The rotor of a handheld fan blows air forward, away from the motor. Reckon with up to 8,000 rpm, clockwise seen from the front.

All positions are from the motor's front face, forwards positive.
- Shaft: 2.0 mm, 9.5 mm long, knurled to 2.15 mm between 4 and 9 mm. The motor's bearing nose, 6 mm wide, ends at 1.6 mm.
- A fixed cover encloses the motor: 23.8 mm across at most, front at 1.4 mm, and running back to a wide flange at −19 mm with a rib up to −16 mm.
- The front guard's spokes begin at 10 mm. Its hollow hub, 17 mm wide inside, has its roof at 12.4 mm.
- Fixed parts around it leave a clear radius of 37 mm.

Depth is scarce. The shaft can be backed while the rotor is pressed on. 200,000 a year; dry air up to 40 °C.

The hub is a cup round the motor's cover, with its rim 8 mm behind the motor's front, so the blades sit beside the motor and add little depth. It clears the cover by 1.4 mm, and its nose clears the guard's hub by 1.7 mm.

Five blades reach 34 mm, 3 mm short of the fixed parts. They are twisted, about 34° at the cup and 20° at the tip, because the tip moves faster through the same air. Each spans about 47° of the circle, so they don't overlap and a plain two-part mould releases them. It is fed at the nose, to fill all blades alike.

The material is polypropylene, which is light and tough. At 8,000 rpm the tips run at 28 m/s, and density times speed squared gives only 0.7 MPa.

The bore is 1.95 mm and grips the shaft over 6.5 mm, which covers the whole knurl. The knurl cuts its own grooves and carries the torque.

The model, in CadQuery:

```python
"""Impeller. Z is the shaft's axis and points forward, the way the air blows; the motor's front face is at Z = 4."""

from math import radians, tan
import cadquery as cq

LEAST_DRAFT = 0.6
MOTOR_Z = 4
SHAFT_D = 2
SHAFT_L = 9.5
NOSE_L = 1.6
BLADES, BLADE_R, BLADE_T, BLADE_Z, BLADE_RISE = 5, 34, 1.4, 2.5, 5.5
BLADE_CHORDS = ((11, 14), (36, 32))
BLADE_CAMBER = 0.8
BLADE_ROUND = 7
CUP_R, CUP_FRONT, CUP_BACK, CUP_T = 14.5, 9, -4, 1.2
BOSS_R, INTERFERENCE = 2.3, 0.05  # the impeller on its shaft


def lean(height, angle=LEAST_DRAFT):
    """How far a drafted wall leans over its height."""
    return abs(height) * tan(radians(angle))


def turned(points, rounds=None, angle=None):
    """A ring about Z, or a sector of it on X, from (radius, z) corners; rounds gives the radius at a corner's number."""
    profile = cq.Sketch().polygon(points + points[:1])
    for corner, radius in (rounds or {}).items():
        nearest = cq.selectors.NearestToPointSelector((*points[corner], 0))
        profile = profile.vertices(nearest).fillet(radius).reset()
    ring = cq.Workplane("XZ").placeSketch(profile).revolve(angle or 360, (0, 0, 0), (0, 1, 0))
    return ring.rotate((0, 0, 0), (0, 0, 1), -angle / 2) if angle else ring


def blade(drop, thickness):
    """One twisted blade along X, hollow toward the front; drop is measured back from its front face."""
    top = BLADE_Z - drop
    under = top - thickness
    sections = [
        cq.Workplane("YZ", origin=(x, 0, 0))
        .moveTo(-chord / 2, top - BLADE_RISE)
        .threePointArc((0, top - BLADE_CAMBER), (chord / 2, top + BLADE_RISE))
        .lineTo(chord / 2, under + BLADE_RISE)
        .threePointArc((0, under - BLADE_CAMBER), (-chord / 2, under - BLADE_RISE))
        .close()
        .val()
        for x, chord in BLADE_CHORDS
    ]
    outline = (
        cq.Sketch()
        .polygon([(11.5, -5.2), (36, -15.6), (36, 15.6), (11.5, 5.2), (11.5, -5.2)])
        .circle(BLADE_R, mode="i")
        .clean()
        .vertices(">Y or <Y")
        .fillet(BLADE_ROUND)
        .reset()
    )
    trim = cq.Workplane("XY", origin=(0, 0, CUP_FRONT)).placeSketch(outline).extrude(-50)
    return cq.Workplane(obj=cq.Solid.makeLoft(sections, True)).intersect(trim)


nose, heel, tip = MOTOR_Z + SHAFT_L + CUP_T, MOTOR_Z + NOSE_L + 1, MOTOR_Z + SHAFT_L
slope, bore = lean(CUP_FRONT - CUP_BACK, 1.5), (SHAFT_D - INTERFERENCE) / 2
r = CUP_R - slope

# behind a blade the cup has its draft the other way
root = turned(
    [(0, CUP_BACK), (CUP_R + 0.05, CUP_BACK), (CUP_R + slope, CUP_FRONT), (0, CUP_FRONT)], angle=90
).intersect(blade(BLADE_T / 2, 15))

impeller = turned(
    [(0, CUP_BACK), (CUP_R, CUP_BACK), (r, CUP_FRONT), (BOSS_R + 0.1, CUP_FRONT), (BOSS_R, nose), (0, nose)],
    {2: 2, 3: 0.6, 4: 0.8},
)
vane = blade(0, BLADE_T).union(root)
for i in range(BLADES):
    impeller = impeller.union(vane.rotate((0, 0, 0), (0, 0, 1), i * 360 / BLADES))

# The cup is hollow round a boss that is pressed home on the knurled 2 mm shaft of a 130 motor
impeller = impeller.cut(
    turned(
        [(0, CUP_BACK), (CUP_R - CUP_T, CUP_BACK), (r - CUP_T, CUP_FRONT - CUP_T), (BOSS_R, CUP_FRONT - CUP_T),
         (BOSS_R, heel), (bore + 0.3, heel), (bore, heel + 0.4), (bore, tip), (0, tip)],
        {2: 0.8},
    )
)

result = impeller
```
